A push rod swings each arm of a walking robot through this crank on the inner end of the shoulder's shaft. Two are needed a year.

* Shaft: 8 mm, with a 3 mm cross pin, square to the way the crank points.
* Beside it is a flanged ball bearing whose inner ring is 10.6 mm across and whose outer ring begins at 11 mm. The crank must locate the shaft against the inner ring without rubbing on the rest. The pin's axis is 4 mm from the ring.
* The rod's ball end is held by an M5 screw, 20 mm from the shaft's axis, on the side away from the bearing.
* The arm slips at 5.5 N m. The rod then pushes with up to 560 N.
* The space beside the bearing is tight: keep it under 10 mm.

The crank must be thin, yet hold a thread and a cross pin, so I mill it from 7075. It is 7 mm thick, with a hub of 8 mm radius that tapers to a tip of 6 mm radius.

On the bearing's side a boss stands out by 0.5 mm. At 10.5 mm across it touches the inner ring only, and it keeps the rest of the crank off the shield and flange. The whole piece takes up 7.5 mm.

The cross pin runs through the middle of the 7 mm, which puts it 4 mm from the ring. At 5.5 N m it carries 5.5 / 0.008 = 690 N on each side. The hub's wall is 4 mm there, so the pin bears on it with 690 / (3 × 4) = 57 MPa, which 7075 takes easily.

The M5 hole is tapped through the full thickness, so the ball's screw needs no nut on the bearing's side, where there would be no room for one.

The part in build123d (millimetres):

```python
"""Shoulder crank. The shaft's axis is z; the rod's side is z = 0, and the boss meets the bearing's inner ring at z = 7.5."""

import math
from functools import cache
from build123d import *

SIDES = LEFT, RIGHT = -1, 1
TUBE = 25
PIN_D = 3  # spring pins, ISO 8752
SMALL_BEARING = (8, 16, 5)
SHAFT_COLLAR = 10.5  # bears on a 688's inner ring only
SHOULDER_THROW = 20
CRANK_T = 7
CRANK_BOSS = 0.5
CRANK_TIP = 6
ABOUT = Rot(0, 0, 180)
TO_Y = {LEFT: Rot(90, 0, 0), RIGHT: ABOUT * Rot(90, 0, 0)}  # turn z to that side, and y up
STAND, HANG = (Align.CENTER, Align.CENTER, Align.MIN), (Align.CENTER, Align.CENTER, Align.MAX)


def sin(degrees):
    return math.sin(math.radians(degrees))


def cos(degrees):
    return math.cos(math.radians(degrees))


def polar(radius, degrees):
    return Vector(radius * cos(degrees), radius * sin(degrees))


def side(z, x=0, width=TUBE, way=LEFT):
    """A mouth on the left or right face of an upright bar."""
    return Pos(x, way * width / 2, z) * TO_Y[way]


def hole(d, depth, *mouths, lead=0):
    with Locations(*mouths):
        Cylinder(d / 2, depth, align=HANG, mode=Mode.SUBTRACT)
        if lead:
            Cone(d / 2, d / 2 + lead, lead, align=HANG, mode=Mode.SUBTRACT)


def crank(bore, throw):
    """Points along -x; its hub is twice the bore across."""
    slope = math.degrees(math.asin((bore - CRANK_TIP) / throw))
    flank = [tuple(Vector(x, 0) + polar(r, way * (90 + slope)))[:2] for way, x, r in ((1, 0, bore), (1, -throw, CRANK_TIP), (-1, -throw, CRANK_TIP), (-1, 0, bore))]
    with BuildSketch() as outline:
        with BuildLine():
            Line(flank[0], flank[1])
            ThreePointArc(flank[1], (-throw - CRANK_TIP, 0), flank[2])
            Line(flank[2], flank[3])
            ThreePointArc(flank[3], (bore, 0), flank[0])
        make_face()
    extrude(outline.sketch, amount=CRANK_T, dir=(0, 0, 1))
    hole(5, CRANK_T, Pos(-throw, 0, CRANK_T))
    hole(PIN_D, TUBE, side(CRANK_T / 2))


@cache
def make_shoulder_crank():
    with BuildPart() as lever:
        crank(SMALL_BEARING[0], SHOULDER_THROW)
        with Locations((0, 0, CRANK_T)):
            Cylinder(SHAFT_COLLAR / 2, CRANK_BOSS, align=STAND)
        hole(SMALL_BEARING[0], CRANK_T + CRANK_BOSS, Pos(0, 0, CRANK_T + CRANK_BOSS), lead=0.3)
    return lever.part


result = make_shoulder_crank()
```
